- Fixed centre of a non-spill coolant valve: it closes and stops a sliding sleeve, which runs in the housing and centres the stem's head, and it pushes open the valve of an inserted mate.
- Datum: the floor of the recess that holds its rear end; distances run forward in mm.
- Recess: 10.0 across, 1.2 deep, with a 0.4 corner chamfer and a 4.2 flow hole. Ahead of it lies a 9.0 bore. About 0.2 of end play is wanted.
- Spring: 6.9 inside, pressing on the rear end with 16 to 25 N.
- Sleeve, closed: front face at 26.4, which the stem must match; 5.0 bore from 22.8 to 25.4, 5.6 behind it; rear end at 18.2. It moves back 5.8 in use and must stop between 6.3 and 8.
- Head seal: O-ring 3 × 1.2.
- Mate: its nose meets the sleeve's front face; 5.0 throat, 1.4 long, then a 6.4 bore; its valve presses with 12 N.
- Flow area: at least 8 mm².
- Pressure 13.8 bar, proof 41.4; water-glycol, −17 to 115 °C.
- 50,000 a year.

Coolant has to enter through the middle of the stem and leave round its head. So the rear is a tube with a 4.2 mm bore, and the front stands on four ribs. The ribs are 1.1 mm thick and 4.7 mm across, which leaves about 10 mm² free in the sleeve's 5.0 mm bore.

At 11.7 mm the ribs step out to 6.6 mm. That shoulder stops the sleeve after 6.5 mm, and still fits inside the spring.

The head's groove has a 3.1 mm floor, leaving 0.95 mm for the 1.2 mm ring: about 20% squeeze. A 4.9 mm pilot behind it centres the head in the sleeve.

I mould it in PPSU with a core pin for the bore, then skim groove and pilot to take off the parting line, which would leak under the ring. At proof, pressure pulls the head with 81 N. The rib stubs beside the bore, 5.7 mm², then carry 14 MPa. The flange is 9.8 mm across and 1 mm thick, so it lies loose in the recess. It is the weakest spot: held at its rim, it bends beside the tube at about 30 MPa, where PPSU yields at about 70 at room temperature.

The part in CadQuery (millimetres):

```python
"""Valve stem. Four ribs run from head to tube. The sleeve guides them, their shoulders stop it, and the coolant passes between.

Y runs rearward from the coupling's mouth. The recess floor, from which the brief measures forward, lies at y = 35.
"""

import math
import cadquery as cq

SHOULDER_Y = 15.8
SPIGOT_END = 33.8
SEAL_EDGE = 0.1
FLOW_D = 4.2
RECESS_CHAMFER = 0.4
END_PLAY = 0.2
FACE_Y, STROKE = 8.6, 6.5  # the sleeve moves back 5.8 in use; the rest is overtravel
COLLAR_W = 1.0
HEAD_D, PILOT_D, HEAD_L, HEAD_GROOVE_D, HEAD_GROOVE_W = 4.7, 4.9, 3.6, 3.1, 1.5
HEAD_LAND = 1.6  # the head seal holds until a seal in the housing has closed round the mate's nose
RIB_D, RIB_T, TUBE_D, TUBE_Y, FLANGE_D, FLANGE_W = 4.7, 1.1, 6.6, 29.0, 9.8, 1.0
GATE_FLAT = 0.3  # keeps the gate's scar, on the flange's rim, clear of the recess wall
FLANGE_Y = SPIGOT_END + END_PLAY
STEM_END = FLANGE_Y + FLANGE_W
HEAD_GROOVE_Y, HEAD_END = FACE_Y + HEAD_LAND, FACE_Y + HEAD_L
COLLAR_END = SHOULDER_Y + COLLAR_W
STOP_Y = COLLAR_END + STROKE


def seal_groove(front_d, floor_d, rear_d, y, width):
    """The outline of a groove in a bore or a shaft, with both edges broken."""
    step = math.copysign(2 * SEAL_EDGE, floor_d - front_d)
    return [(front_d, y - SEAL_EDGE), (front_d + step, y), (floor_d, y), (floor_d, y + width), (rear_d + step, y + width),
            (rear_d, y + width + SEAL_EDGE)]


HEAD_GROOVE = seal_groove(HEAD_D, HEAD_GROOVE_D, PILOT_D, HEAD_GROOVE_Y, HEAD_GROOVE_W)


def turned(*corners):
    """The half section through these corners, revolved about Y."""
    points = [(d / 2, y) for d, y, *_ in corners]
    section = cq.Sketch().polygon(points + points[:1])
    for d, y, *radius in corners:
        if radius:
            section = section.vertices(cq.selectors.NearestToPointSelector((d / 2, y, 0))).fillet(*radius).reset()
    return cq.Workplane("XY").placeSketch(section).revolve(360, (0, 0, 0), (0, 1, 0))


def stem_bore():
    return turned((0, STOP_Y + 1.8), (FLOW_D - 0.2, TUBE_Y - 2, 1), (FLOW_D, STEM_END), (0, STEM_END))


cross = (
    cq.Workplane("XZ")
    .rect(RIB_T, 2 * TUBE_D)
    .extrude(-STEM_END)
    .union(cq.Workplane("XZ").rect(2 * TUBE_D, RIB_T).extrude(-STEM_END))
    .edges("|Y")
    .edges(cq.selectors.BoxSelector((-RIB_T, 0, -RIB_T), (RIB_T, STEM_END, RIB_T)))
    .fillet(0.3)
)

gate_flat = cq.Workplane("XY", origin=(0, 0, FLANGE_D / 2 - GATE_FLAT)).box(
    2 * FLANGE_D, 3 * STEM_END, FLANGE_D, centered=(True, True, False)
)

stem = (
    turned((0, HEAD_END), (RIB_D, HEAD_END), (RIB_D, STOP_Y, 0.3), (TUBE_D, STOP_Y), (TUBE_D, TUBE_Y), (0, TUBE_Y))
    .intersect(cross)
    .union(turned((0, FACE_Y), (HEAD_D, FACE_Y, 0.4), *HEAD_GROOVE, (PILOT_D, HEAD_END), (0, HEAD_END + 0.8)))
    .union(turned((0, TUBE_Y), (TUBE_D, TUBE_Y), (TUBE_D, FLANGE_Y), (FLANGE_D, FLANGE_Y), (FLANGE_D, STEM_END - RECESS_CHAMFER),
                  (FLANGE_D - 2 * RECESS_CHAMFER, STEM_END), (0, STEM_END)))
    .cut(stem_bore())
    .cut(gate_flat)
)

result = stem
```
